Design the gripping finger of an underwater manipulator's parallel jaw. Two identical ones face each other; four are needed a year.

- Datum: the crank's pin; x towards the tip, y away from the opposite finger.
- A crank and a link, each 32 mm wide, carry the finger on 8 mm pins, 50 mm long and centred across it, at (0, 0) and (−11, 18). The pins are fixed in the finger.
- With the jaw shut, the plane midway between the fingers lies at y = −22.9.
- It must clamp a 19 mm round steel handle lying across the finger, with closing travel to spare, and also hold flat work near the tip.
- Grip: about 4.6 kN at its weakest, up to 8 kN with the jaw wide open, perhaps at the very tip.
- Sea water, and knocks against steel.

The pins decide the material. With 8 kN at the tip, 82 mm out, and the jaw wide open, the crank's pin carries about 39 kN. The finger is a fork with two cheeks 9.7 mm thick, of which the pins fill 8.7 mm, so the holes see 39,000 / (2 × 8 × 8.7) = 280 MPa. That leaves aluminium nothing; titanium grade 5 has a margin of about three and does not corrode.

- The fork's slot is 32.6 mm wide, 0.3 mm a side over crank and link.
- A 90° V, at x = 36, takes the handle. Its flanks stop a 19 mm bar with 2.9 mm left between the fingers, so the grip never bottoms.
- Four grooves, 1.5 mm deep, give the flat part near the tip its bite.
- Width falls from 52 mm at the fork to 24 at the tip, and depth falls too, as the bending does.

It is milled from a block in the vise, turned over in soft jaws, and tumbled.

The model, in FreeCAD:

```python
"""Jaw finger."""

import FreeCAD as App
import Part
from FreeCAD import Vector
from math import radians, sin, tan

CRANK_AT, JAW_LINK = (294, 30), 58
LINK_OFFSET = (-11, 18)
JAW_SHUT = -7
JAW_HALF, JAW_CHEEK, JAW_TEETH = 16, 26, range(53, 76, 7)
JAW_SEAT = (36, 12, 7.2)  # a V that clamps the 19 mm handle of ISO 13628-8 with 3 mm of travel left: place, depth, root radius


def outline(*points, radius=0):
    """Sketches a polygon whose corners (x, y) or (x, y, radius) are rounded."""
    corners = []
    for k, point in enumerate(points):
        here, r = Vector(*point[:2]), point[2] if len(point) > 2 else radius
        back, on = ((Vector(*p[:2]) - here).normalize() for p in (points[k - 1], points[(k + 1) % len(points)]))
        if r:
            half = back.getAngle(on) / 2
            middle = here + (back + on).normalize() * (r / sin(half) - r)
            corners.append((here + back * (r / tan(half)), middle, here + on * (r / tan(half))))
        else:
            corners.append((here, None, here))
    edges = []
    for k, (start, middle, end) in enumerate(corners):
        edges.append(Part.LineSegment(corners[k - 1][2], start).toShape())
        if middle:
            edges.append(Part.Arc(start, middle, end).toShape())
    return Part.Face(Part.Wire(edges))


def panel(x0, x1, y0, y1, radius=0):
    return outline((x0, y0), (x1, y0), (x1, y1), (x0, y1), radius=radius)


def extrude_both(sketch, amount):
    """Extrudes a sketch in XY by the amount each way."""
    return sketch.translated(Vector(0, 0, -amount)).extrude(Vector(0, 0, 2 * amount))


face = 0.05 - CRANK_AT[1] - JAW_LINK * sin(radians(JAW_SHUT))
finger = extrude_both(
    outline((-10, face, 4), (82, face), (82, face + 10, 3), (14, 28, 20), (-21, 28, 8), (-21, 6, 8)), JAW_CHEEK
)

cuts = [
    Part.makeCylinder(4, 2 * JAW_CHEEK + 2, Vector(x, y, -JAW_CHEEK - 1))
    for x, y in ((0, 0), LINK_OFFSET)
]
along, deep, root = JAW_SEAT
seat = outline((along - deep - 1, face - 1), (along + deep + 1, face - 1), (along, face + deep, root))
cuts.append(extrude_both(seat, JAW_CHEEK + 1))
for x in JAW_TEETH:
    cuts.append(extrude_both(panel(x, x + 3.6, face - 1, face + 1.5), JAW_CHEEK + 1))
finger = finger.cut(cuts)

# The plan, drawn in XY and turned up into XZ
plan = extrude_both(
    outline((-22, -JAW_CHEEK), (20, -JAW_CHEEK), (83, -12), (83, 12), (20, JAW_CHEEK), (-22, JAW_CHEEK)), 40
)
plan = plan.cut(extrude_both(panel(-40, 15, -JAW_HALF - 0.3, JAW_HALF + 0.3, 6), 41))
plan.rotate(Vector(0, 0, 0), Vector(1, 0, 0), 90)
finger = finger.common(plan).removeSplitter()

result = finger
Part.show(result)
```
